At the tail of a hand-held probe, one part must hold the cable socket and form the neck by which a stand grips the probe.

Zero is the body's rear end face, rearwards positive. The body is tapped M24 x 1 from 0 to -9, with a relief to a flat floor at -11; inside that floor is a 20 mm bore. The stand's arm lies against zero. It is up to 8 mm thick, with a 24.5 mm hole, and is clamped by an M24 x 1 nut 7.5 mm long, which must come off rearwards.

The socket has a plain tail, 15.9 mm across and 7.5 mm long, in front of a 19 mm flange. Four thin leads run forward from it. It must go in and out without turning, and hold against a 20 N cable pull. The leads are fed through from the front, unseen.

Tighten to 6 N·m with only the rear accessible. 500 a year.

I make a tube threaded M24 x 1 from end to end, turned from 6061-T6 and black anodised. It is 27 mm long: 11 mm in the body and a 16 mm neck, which holds an 8 mm arm and the whole 7.5 mm nut.

The outside must stay clear for the nut, so the drive is inside: a broached hexagon, 12.1 mm across flats, for a 12 mm key. It is open at both ends, and the leads later pass through it. Chamfers of 3.5 mm in front and 1.5 mm behind guide them over no square edge, and leave 7 mm of hexagon at full depth.

Behind it, a 16 mm seat takes the socket's tail. A radial M3 hole, 3.5 mm from the end, takes a 3 mm set screw that clamps the tail. The screw's outer end sits at 10.95 mm radius, below the thread's root, and a countersink keeps burrs away from the nut.

CAD program (OpenSCAD, mm):

```openscad
// Rear cap. z = 0 is its front end, on the body's floor at -11; z runs rearwards.

$fn = 96;

CAP_THREAD = 24;
LEAD_IN = 0.7;
REAR_DEPTH = 11;
NECK_L = 16;
SOCKET_SEAT = 16;
// for a 12 mm key to ISO 2936
HEX_AF = 12.1;
HEX_PILOT = 12.3;
HEX_L = 12;
// front and rear mouth: they guide the leads through, over no square edge
HEX_FUNNEL = 3.5;
HEX_SINK = 1.5;
REAR_L = REAR_DEPTH + NECK_L;
SCREW_D = 3;
SET_BACK = 3.5;
SET_ANGLE = 90;
SET_SINK = 4.6;  // countersink, so that no burr stops the nut
eps = 0.01;

// The turned cap, with its stepped bore and chamfers.
module body() {
    rotate_extrude()
        polygon([
            [HEX_PILOT / 2 + HEX_FUNNEL, 0],
            [CAP_THREAD / 2 - LEAD_IN, 0],
            [CAP_THREAD / 2, LEAD_IN],  // M24 x 1 from end to end
            [CAP_THREAD / 2, REAR_L - LEAD_IN],
            [CAP_THREAD / 2 - LEAD_IN, REAR_L],
            [SOCKET_SEAT / 2, REAR_L],
            [SOCKET_SEAT / 2, HEX_L],
            [HEX_PILOT / 2 + HEX_SINK, HEX_L],
            [HEX_PILOT / 2, HEX_L - HEX_SINK],
            [HEX_PILOT / 2, HEX_FUNNEL]
        ]);
}

module hex_socket(across, start, end) {
    translate([0, 0, start - eps])
        cylinder(d = across / cos(30), h = end - start + 2 * eps, $fn = 6);
}

// A place at height z and radius r, facing outward.
module radial(z, angle, r = 0) {
    rotate([0, 0, angle])
        translate([r, 0, z])
            rotate([0, 90, 0])
                children();
}

// A screw hole down from z = 0, with a 90 degree countersink.
module countersunk_hole(d, sink, depth) {
    rotate_extrude()
        polygon([
            [0, -depth],
            [d / 2, -depth],
            [d / 2, -(sink - d) / 2],
            [sink / 2, 0],
            [sink / 2, 1],
            [0, 1]
        ]);
}

difference() {
    body();
    hex_socket(HEX_AF, 0, HEX_L);
    radial(REAR_L - SET_BACK, SET_ANGLE, CAP_THREAD / 2)
        countersunk_hole(SCREW_D, SET_SINK, CAP_THREAD / 2);
}
```
